- At the back of a welding robot's elbow, welding current, shielding gas and wire arrive separately. This piece passes all three into one coaxial torch cable.
- Datum: the outer face of the panel, on the cable's axis; outward is plus.
- It sits in an insulating bush with a 24.1 mm bore, from −12 to +6 mm. A nut M24×1.5, 4 mm thick, bears on the bush's inner end.
- Inside the panel: the cable's hollow M12 end, 12 mm long, on a copper washer of 17 mm outside diameter that carries current and seals gas.
- Outside: a cable lug with a 3 mm tongue, 18 mm wide, on an M8×12 screw, and an M5 gas fitting with a 10 mm collar, both on one side. A wire coupling M8, 6 mm long, sits on the axis. A 4 mm liner guides the wire.
- A cover leaves 47 mm above the panel.
- 420 A at 60% duty. Gas must not escape backward.
- 400 a year.

Everything meets on one axis, so a turned brass piece suits it: it conducts, and it threads cleanly. A 28 mm head rests on the bush, and an M24×1.5 thread behind a 24 mm shank takes the nut.

The head runs from 6 to 46 mm, just under the cover. One flat, 12.5 mm from the axis, seats both the lug at 28 mm and the gas fitting at 13 mm.

The gas enters a 6.5 mm bore that leads to the cable. Above 18 mm the bore narrows to 4 mm for the liner. The M8 hole breaks into this narrow bore, but the lug's screw ends 1.5 mm short of the liner.

The narrow bore alone would not keep gas from escaping backward: a liner that slides into a drilled hole leaves a gap, and after only 6 mm the M8 hole opens that gap to the outside. So an NBR O-ring 4 × 1.5 mm sits round the liner, at the end of the 6.5 mm bore. It has 2.5 mm of room there, between the gas hole's edge at 15.5 mm and the step at 18 mm, and the bore squeezes it by 0.25 mm; the gas hole's inner edge is deburred so as not to cut it.

The gas presses the ring against the step, but a liner pushed in from behind would carry it away. So the ring is pushed home first, and the block is then slid over the liner, which already stands out of the cable's end, and turned onto the thread. To change the liner, the block must come off the cable again.

The thinnest current path is round the M12 thread, where the block is 21 mm outside: 233 mm², or 1.8 A/mm² at 420 A. The 21 mm end face carries the whole washer.

CAD program (CadQuery, mm):

```python
"""Power block. Joins current, gas and wire to the torch cable."""

import math
import cadquery as cq

LEAD = 0.5  # chamfer on seats, spigots and shaft ends
THREADS = {8: (1.25, 6.8), 12: (1.75, 10.2)}  # pitch, tapping drill
POINT = math.tan(math.radians(20))  # height of a 140 degree drill point over its radius

LINER = 4
CABLE_THREAD = 12
CABLE_BORE = 6.5

BLOCK_THREAD, BLOCK_FLAT, BLOCK_BACK = (24, 1.5, -20, -11), 12.5, -40  # M24 x 1.5, from and to
BLOCK_FRONT = 46
RELIEF_LEAD = 0.455  # chamfer on both sides of the thread relief


def tapped(d, depth):
    """A blind tapped hole with its drill point, down from the origin."""
    pitch, drill = THREADS[d]
    core, drilled = drill / 2, depth + 2.5 * pitch
    return (
        cq.Workplane("XZ")
        .polyline([
            (0, 0), (d / 2, 0), (d / 2, -depth), (core, -depth),
            (core, -drilled), (0, -drilled - core * POINT),
        ])
        .close()
        .revolve(360, (0, 0), (0, 1))
    )


thread_radius, _, thread_start, thread_end = BLOCK_THREAD[0] / 2, *BLOCK_THREAD[1:]

# Turned outside
block = (
    cq.Workplane("XZ")
    .polyline([
        (0, BLOCK_BACK),
        (10.5 - LEAD, BLOCK_BACK), (10.5, BLOCK_BACK + LEAD),
        (10.5, thread_start),
        (thread_radius - LEAD, thread_start), (thread_radius, thread_start + LEAD),
        (thread_radius, thread_end - RELIEF_LEAD), (thread_radius - RELIEF_LEAD, thread_end),
        (10.7, thread_end), (10.7, -8),
        (thread_radius - RELIEF_LEAD, -8), (thread_radius, -8 + RELIEF_LEAD),
        (thread_radius, 6),
        (14 - LEAD, 6), (14, 6 + LEAD),
        (14, BLOCK_FRONT - LEAD), (14 - LEAD, BLOCK_FRONT),
        (0, BLOCK_FRONT),
    ])
    .close()
    .revolve(360, (0, 0), (0, 1))
)

# Cable bore
cable_bore = (
    cq.Workplane("XY", origin=(0, 0, BLOCK_BACK))
    .circle(CABLE_BORE / 2)
    .extrude(18 - BLOCK_BACK)
)
cable_thread = (
    tapped(CABLE_THREAD, 13)
    .rotate((0, 0, 0), (1, 0, 0), 180)
    .translate((0, 0, BLOCK_BACK))
)

# Flat for the cable lug, with its screw
flat = (
    cq.Workplane("XY")
    .box(44, 3, 42, centered=(True, False, True))
    .translate((0, BLOCK_FLAT, 26))
)
lug_screw = (
    tapped(8, 11.5)
    .rotate((0, 0, 0), (1, 0, 0), -90)
    .translate((0, BLOCK_FLAT, 28))
)

# deburred inside, where the liner's O-ring passes
gas_port = cq.Workplane("XZ", origin=(0, BLOCK_FLAT, 13)).circle(5 / 2).extrude(10)

# an O-ring 4 x 1.5 round the liner, against the step below, keeps the gas out of it
liner_seat = cq.Workplane("XY", origin=(0, 0, BLOCK_FRONT)).circle(LINER / 2).extrude(-28)
coupling_port = tapped(8, 8).translate((0, 0, BLOCK_FRONT))

result = (
    block
    .cut(cable_bore)
    .cut(flat)
    .cut(lug_screw)
    .cut(gas_port)
    .cut(liner_seat)
    .cut(coupling_port)
    .cut(cable_thread)
)
```
